The clamp plate of a vial mixer slides on two upright 22 mm posts, and at each post a collar guides it and takes the locking knob; that makes 2,000 a year, wiped with 70% ethanol. Heights are from the plate's top face, on the post's axis: the 5 mm aluminium plate has a 31.5 mm hole; two acetal sleeves, 25 mm across and 22 mm long, snap in from the ends by 25.7 mm barbs and add flanges 31 mm across and 1.5 mm thick; the knob's M6 stud, its last 3 mm plain, presses on the post 13 mm up with up to 1,670 N. Parked, the 14 N plate hangs from one post, its middle 175 mm away, with that post's end 43 mm up, and the other collar must swing over a post that ends 31 mm down; below the plate, the moving tray comes within 17.7 mm of the axis.

Parked, one collar carries the whole overhanging plate, so its sleeves should be far apart. It reaches 41 mm up and 24.5 mm down. With both flanges the sleeves span 68.5 mm, and each presses on the post with 14 x 175 / 68.5 = 36 N. The upper flange ends 0.5 mm below the long post's end, and the lower one passes 5 mm above the short post when level.

Below the shoulder the collar narrows to a 31 mm neck, which fits the plate's hole and clears the tray by 2.2 mm. Above the plate it is 44 mm across, which gives 9.5 mm of thread; the locked stud, with its plain tip, fills 8 mm of it. At 1,670 N the thread sees about 1,670 / (π x 6 x 8 x 0.5) = 22 MPa. The thread lies between the sleeves' inner ends, so the stud passes them.

It is turned from 6061 aluminium, which welds to the plate, and the 25 mm bore is finished after welding, as the heat distorts it. Two grooves, 26 mm across and 3 mm wide, catch the sleeves' barbs.

The part in CadQuery (millimetres):

```python
"""Collar."""

import cadquery as cq

COLLAR_D, COLLAR_H, COLLAR_NECK, COLLAR_DROP, COLLAR_SCREW_Z = 44, 41, 31, 24.5, 13
SLEEVE_D = 25
SLEEVE_L = 22
UNDERCUT_D = 26
UNDERCUT_W = 3
UNDERCUTS = [SLEEVE_L + 1 - UNDERCUT_W - COLLAR_DROP, COLLAR_H - SLEEVE_L - 1]
STUD_D = 6

collar = (
    cq.Workplane("XY")
    .circle(COLLAR_D / 2)
    .extrude(COLLAR_H)
    .union(cq.Workplane("XY").circle(COLLAR_NECK / 2).extrude(-COLLAR_DROP))
    .faces(">Z")
    .workplane()
    .hole(SLEEVE_D)
    .faces("<Z or >Z")
    .edges()
    .chamfer(0.5)
)

for z in UNDERCUTS:
    collar = collar.cut(
        cq.Workplane("XY", origin=(0, 0, z)).circle(UNDERCUT_D / 2).extrude(UNDERCUT_W)
    )

stud_hole = (
    cq.Workplane("YZ", origin=(0, 0, COLLAR_SCREW_Z)).circle(STUD_D / 2).extrude(COLLAR_D)
)
collar = collar.cut(stud_hole)

result = collar
```
